A thigh cuff must come off a powered leg by hand and go back without play. You are designing the piece between cuff and leg. Datum: the thigh's centre line at cuff height; x outward, y backward, z along the thigh.

The leg offers a flat aluminium arm running along z, filling x = 85 to 99 and y = −20 to 20. A 6.2 mm hole crosses it along y at x = 92, z = 0. A hand knob with an M6 stud comes through from the front; 63 mm of the stud stand out beyond the face that bears on your piece. Nothing may stand beyond x = 99, where the leg's length adjustment slides.

The cuff is a 4 mm shell of 75 mm outside radius about x = 0, y = 10. Ahead of y = 10 it runs straight on at x = 75 and carries a strap, whose rivets stand out to x = 78.4. It has two 5.5 mm holes, 15 degrees behind the x direction, at z = ±11.

The thigh pushes forward or back with up to 500 N. Right and left legs are mirrored. 200 a year.

If the stud carried the push, its clearance would be felt at every step. So the lug is a saddle: its cheeks take the 500 N on the arm's edges, and the stud keeps it on.

It is milled from 42CrMo4, quenched and tempered, then blackened, which adds no thickness in the slot. At 0.27 kg it is three times as heavy as in aluminium. The slot is 40.03 mm wide, within 0.01 mm, for an arm of 39.98 to 40 mm. The front cheek, 10 mm thick, hangs on a 6 mm web, so the knob can draw it shut over the 0.02 to 0.06 mm between them. With the push on this cheek, 10.75 mm off the web's middle, the 6 × 36 section sees about 27 MPa.

That sum leaves out the twist, which is what calls for steel. The thigh pushes on its centre line, 85 mm from the arm's near face, so 500 N forward prises the slot open with 42.5 N m. In a plain slot the arm holds against it at the front cheek's tip, 13.5 mm out, with 3.1 kN. That is 16.5 mm off the web's middle, so the web alone would see 255 MPa, well over twice the 95 MPa or so that 6061-T6 stands step after step; the stud alone, 7 mm from the corner that the lug turns on, would have to hold 6 kN. Hence the 42CrMo4.

Sharp inner corners would invite cracks, but 1 mm radii standing inside the slot would hold the arm's sharp edges 0.8 mm off its floor, and the stud wouldn't pass. So each corner is a groove of 1 mm radius, cut into the cheek level with the floor, which leaves the web its full 6 mm. A disc cutter with a 2 mm round rim mills it from the slot's open side. The arm's designer is asked only to hold its width to 39.98 to 40 mm: steel is three times as stiff, so the knob can't be counted on to draw the slot shut over the 0.1 mm that aluminium would allow.

The grooves leave the cheeks 11.5 mm of edge, from x = 87 outward, so the force at the tip is 500 N × 87 / 11.5 = 3.8 kN. The steel web alone would see about 305 MPa at each full push, a swing of about ±153 MPa where this steel stands about ±400. The stud stretches with the web and still takes 2.6 to 3.2 kN of the push, which is about the limit of an M6 thread step after step. So the steel lug, with its knob and arm, must first stand 500 N forward and back a million times on a rig, before anyone walks in it.

The rear cheek is 20 mm thick and tapped M6 right through, giving the stud 13 mm of thread. It runs on down to the shell, where a 75 mm radius seats on the cuff and two M5 threads take its screws.

The cheeks end at x = 98.5, inside the limit. The lug is symmetric in z, so one piece turned over serves both legs.

CAD program (build123d, mm):

```python
"""Cuff lug."""

import math
from build123d import *

PITCH = {3: 0.5, 4: 0.7, 5: 0.8, 6: 1, 8: 1.25, 10: 1.5, 12: 1.75, 16: 1.5}  # coarse threads, but a fine one for M16
PLATE_T = 14
KNEE_ARM_W = 40
CUFF_R = 75
CUFF_Z = -99
CUFF_BACK = 85
LUG_L, LUG_H, LUG_WEB, LUG_CHEEK, LUG_ANGLE, STUD_HOLE, LUG_PLAY, GROOVE_R = 20, 36, 6, 10, 15, 6.2, 0.03, 1
X, Y, Z = Vector(1, 0, 0), Vector(0, 1, 0), Vector(0, 0, 1)


def at(x, y, z, way=Z, across=None):
    """A place whose own Z points along way."""
    return Location(Plane((x, y, z), x_dir=across, z_dir=way))


def half_section(points, ease=0.3):
    """The (radius, z) outline of a round piece, with its square outside corners chamfered."""
    ps = [Vector(r, 0, z) for r, z in points]
    sense = sum(a.cross(b).Y for a, b in zip(ps, ps[1:] + ps[:1]))
    out = []
    for a, b, c in zip(ps[-1:] + ps[:-1], ps, ps[1:] + ps[:1]):
        u, v = b - a, c - b
        square = abs(u.dot(v)) < 1e-6 and u.cross(v).Y * sense > 0
        out += [b - u.normalized() * ease, b + v.normalized() * ease] if ease and square and b.X > 0 and min(u.length, v.length) > 2.5 * ease else [b]
    return Face(Wire.make_polygon(out))


def centre_line(corners, shift=0):
    """Straights and arcs through corners (x, y) or (x, y, radius), moved to their left by shift."""
    ps = [Vector(c[0], c[1]) for c in corners]
    ways = [(b - a).normalized() for a, b in zip(ps, ps[1:])]
    here, edges = ps[0] + Z.cross(ways[0]) * shift, []
    for p, c, u, v in zip(ps[1:], corners[1:], ways, ways[1:] + ways[-1:]):
        radius, turn = c[2] if len(c) > 2 else 0, math.atan2(u.cross(v).Z, u.dot(v))
        reach = radius * math.tan(abs(turn) / 2)
        start, end = p - u * reach + Z.cross(u) * shift, p + v * reach + Z.cross(v) * shift
        if (start - here).length > 1e-6:
            edges.append(Edge.make_line(here, start))
        if radius:
            edges.append(Edge.make_tangent_arc(start, u, end))
        here = end
    return edges


def outline(corners):
    """A closed outline through corners (x, y) or (x, y, radius)."""
    a, b = corners[-1], corners[0]
    start = ((a[0] + b[0]) / 2, (a[1] + b[1]) / 2)
    ps = [start, *corners, start]
    edges = centre_line([c if len(c) > 2 else c[:2] for c in ps])
    face = Face(Wire(edges)).clean()
    return face if face.normal_at().Z > 0 else -face


def cut_round(points):
    add(Solid.revolve(half_section(points, 0), 360, Axis.Z), mode=Mode.SUBTRACT)


def drilled(d, depth, blind=False):
    """A hole along -Z from each current place; a blind one ends in the drill's point."""
    cut_round([(0, 0), (d / 2, 0), (d / 2, -depth), (0, -depth - 0.3 * d * blind)])


def tapped(m, depth, through=False):
    core, deep = (m - PITCH[m]) / 2, depth + 2.5 * PITCH[m]
    cut_round([(0, 0), (m / 2, 0), (m / 2, -depth), *([(0, -depth)] if through else [(core, -depth), (core, -deep), (0, -deep - 0.6 * core)])])


LUG_X, CUFF_CENTRE = -CUFF_Z - PLATE_T / 2, Pos(0, CUFF_BACK - CUFF_R)
LUG_SCREWS = [CUFF_CENTRE * Rot(0, 0, LUG_ANGLE) * at(CUFF_R, 0, k * 11, -X) for k in (-1, 1)]

edge, face, tip = KNEE_ARM_W / 2, -CUFF_Z - PLATE_T, -CUFF_Z - 0.5
front, cheek, web = -edge - LUG_CHEEK, -edge - LUG_PLAY, face - LUG_WEB
groove, low, high = face + 2 * GROOVE_R, cheek - GROOVE_R, edge + GROOVE_R  # round grooves in the cheeks clear the arm's sharp edges
with BuildPart() as lug:
    with BuildSketch():
        add(outline([(CUFF_R - 20, edge - 4), (web, edge - 4, 4), (web, front, 3), (tip, front, 1), (tip, cheek), (groove, cheek), (groove, low, GROOVE_R), (face, low, GROOVE_R), (face, high, GROOVE_R), (groove, high, GROOVE_R), (groove, edge), (tip, edge), (tip, edge + LUG_L, 4), (CUFF_R - 20, edge + LUG_L)]))
        with Locations(CUFF_CENTRE):
            Circle(CUFF_R, mode=Mode.SUBTRACT)
    extrude(amount=LUG_H / 2, both=True)
    with Locations(at(LUG_X, front, 0, -Y)):
        drilled(STUD_HOLE, LUG_CHEEK)
    with Locations(at(LUG_X, edge, 0, -Y)):
        tapped(6, LUG_L, through=True)
    with Locations(*[place * Pos(0, 0, 1) for place in LUG_SCREWS]):
        tapped(5, 11)

result = lug.part
```
